The quadcopter's nose needs a front piece that holds its two lamps and fills the window between upper and lower shell. Measure x from the middle plane, z from the ground and y back from a plane 0.3 mm ahead of the nose.

Window corners (x, z): ±16.4, 32.6; ±28, 29.7; ±28, 39.9; ±16.2, 43.4. The nose is flat to x 16.3, then slants back to x 29.6, y 17.6. Its front leans forward, from y 1.3 at the window's lower edge to 0.3 at the upper. The shells close vertically. The upper one's front wall ends at the window's top edge, with its inner face at y 1.5. The lower one's floor, z 29.8 to 31 there, has slots 1.5 wide and 2.3 long at x ±11.5, y 6.8. Shell ribs stand ready at x ±5.5, the upper ones' fronts at y 2 and the lower ones' at 2.7, to back the piece against knocks.

The lamps are 3 mm LEDs with 3.8 mm flanges, facing straight ahead at x ±21.7, z 36.5, flange fronts at y 11.9. Within 15 mm of the middle, stay ahead of y 10. Outdoor use; 100,000 a year.

The shells already close over this piece, so they can hold it without screws. I mould it in ABS as a 1.2 mm skin with three faces that follow the nose, 0.15 mm clear of the window all round.

Behind the skin stand two ribs at x ±11.5. Each has an ear at the bottom that drops into the lower shell's slot, and a tip at the top that reaches 0.5 mm up behind the upper shell's wall. Once the shells are shut the panel can't come forward, and the shell ribs stop it from being pushed in.

The lamps sit in two tubes. Their bores start at 3.1 mm, which guides a 3 mm LED, and widen toward the front; the flange stops against the tube's rear end, where it is glued. On the outer side the slanting skin reaches 0.3 mm behind the tube's end and would catch the flange's edge, so each lamp has a recess 4.2 mm across in the skin, from y 11.9 to the rear; that leaves 0.9 mm of skin in front of it. The mould opens along the lamps' axes, so the bores and recesses need no slides. The ribs taper to the rear for the same draw.

The model, in build123d:

```python
"""Nose panel. x and z are the brief's; the brief's y 0 is y = -90.3 here."""

from build123d import *

WALL = 1.2
NOSE_Y, CHIN_Y, NOSE_HALF, TAIL_Y = -90.3, -89.0, 16.3, 80
FLANK = [(29.6, -72.7), (32.6, -43), (27.5, -27), (27.5, 26), (31, 56), (27.5, TAIL_Y)]  # right side, nose to tail
PANEL_OUTLINE = [(16.4, 32.6), (28, 29.7), (28, 39.9), (16.2, 43.4)]  # x, z, right side
PANEL_GAP, PANEL_CORNER, PANEL_END_Y = 0.15, 1.2, -73.6
EAR_X = 11.5
EAR_Y = -83.5
EAR_W = 1.2
LAMP_X, LAMP_Y, LAMP_Z, LAMP_HOLE, LAMP_RECESS = 21.7, -78.4, 36.5, 3.5, 4.2


def both_sides(points):
    """A closed outline from its right half."""
    return [*points, *[(-x, y) for x, y in reversed(points)]]


def inset(points, by):
    """An anticlockwise outline with its edges moved inward."""
    corners = [Vector(*p) for p in points]
    inward = [(b - a).normalized().rotate(Axis.Z, 90) for a, b in zip(corners, corners[1:] + corners[:1])]
    moved = [p + (m + n) * (by / (1 + m.dot(n))) for p, m, n in zip(corners, inward[-1:] + inward, inward)]
    return [(p.X, p.Y) for p in moved]


def through(*levels, plane=Plane.XY):
    """A flat-sided solid through outlines: (height, points)."""
    return Solid.make_loft([plane * Wire.make_polygon([(x, y, z) for x, y in points]) for z, points in levels], ruled=True)


def prism(points, z0, z1, plane=Plane.XY):
    return through((z0, points), (z1, points), plane=plane)


def clipped(solids, by):
    return [piece for solid in solids for piece in (solid & by).solids()]


ALONG_Y = Plane((0, 0, 0), (1, 0, 0), (0, -1, 0))  # outlines in x and z; heights are -y
ALONG_X = Plane.YZ  # outlines in y and z; heights are x


def panel_window(gap, y0, y1):
    with BuildPart() as window:
        with BuildSketch(ALONG_Y.offset(-y1)) as outline:
            Polygon(*inset(both_sides(PANEL_OUTLINE), gap), align=None)
            fillet([v for v in outline.vertices() if abs(v.X) > LAMP_X], PANEL_CORNER - gap)
        extrude(amount=y1 - y0)
    return window.part


def panel_body(depth):
    """The nose's three faces, which lean forward, depth under the skin."""
    end = FLANK[0]
    face = lambda y, lean: inset(both_sides([(NOSE_HALF, y), (end[0] - lean, end[1]), (end[0] - lean, -60)]), depth)
    return through((28, face(CHIN_Y + 0.4, 0)), (45, face(NOSE_Y + 0.3, 0.4)))


def lamp_bores():
    """The lamps' seats, open to the front."""
    return [Solid.make_cone(LAMP_HOLE / 2 - 0.2, LAMP_HOLE / 2 + 0.25, 9, Plane((x, LAMP_Y, LAMP_Z), (-x, 0, 0), (0, -1, 0))) for x in (LAMP_X, -LAMP_X)]


def flange_recesses():
    """Room for the lamps' flanges in the slanting skin, open to the rear."""
    return [Solid.make_cone(LAMP_RECESS / 2, LAMP_RECESS / 2 + 0.03, 3, Plane((x, LAMP_Y, LAMP_Z), (-x, 0, 0), (0, 1, 0))) for x in (LAMP_X, -LAMP_X)]


with BuildPart() as panel:
    add(panel_body(0))
    add(panel_body(WALL), mode=Mode.SUBTRACT)
    add(panel_window(PANEL_GAP, -100, PANEL_END_Y), mode=Mode.INTERSECT)
    # lamp tubes, and two ribs whose ears catch in the shells
    tubes = [Solid.make_cone(2.6, 2.75, 9, Plane((x, LAMP_Y, LAMP_Z), z_dir=(0, -1, 0))) for x in (LAMP_X, -LAMP_X)]
    low, high = PANEL_OUTLINE[0][1] + PANEL_GAP, PANEL_OUTLINE[-1][1] - PANEL_GAP
    rib = [(-90, low), (EAR_Y - 1, low - 0.08), (EAR_Y - 1, 30), (EAR_Y + 1, 30), (EAR_Y + 1, 36), (-86.5, 40), (-86.5, 43.9), (-88.4, 43.9), (-88.4, high), (-90, high)]
    taper = lambda x: [(x - EAR_W / 2 - 0.08, -90), (x + EAR_W / 2 + 0.08, -90), (x + EAR_W / 2 - 0.04, -80), (x - EAR_W / 2 + 0.04, -80)]
    ribs = [prism(rib, x - EAR_W, x + EAR_W, ALONG_X) & prism(taper(x), 20, 50) for x in (EAR_X, -EAR_X)]
    add(clipped(tubes + ribs, panel_body(WALL / 2)))
    add(lamp_bores(), mode=Mode.SUBTRACT)
    add(flange_recesses(), mode=Mode.SUBTRACT)

result = panel.part
```
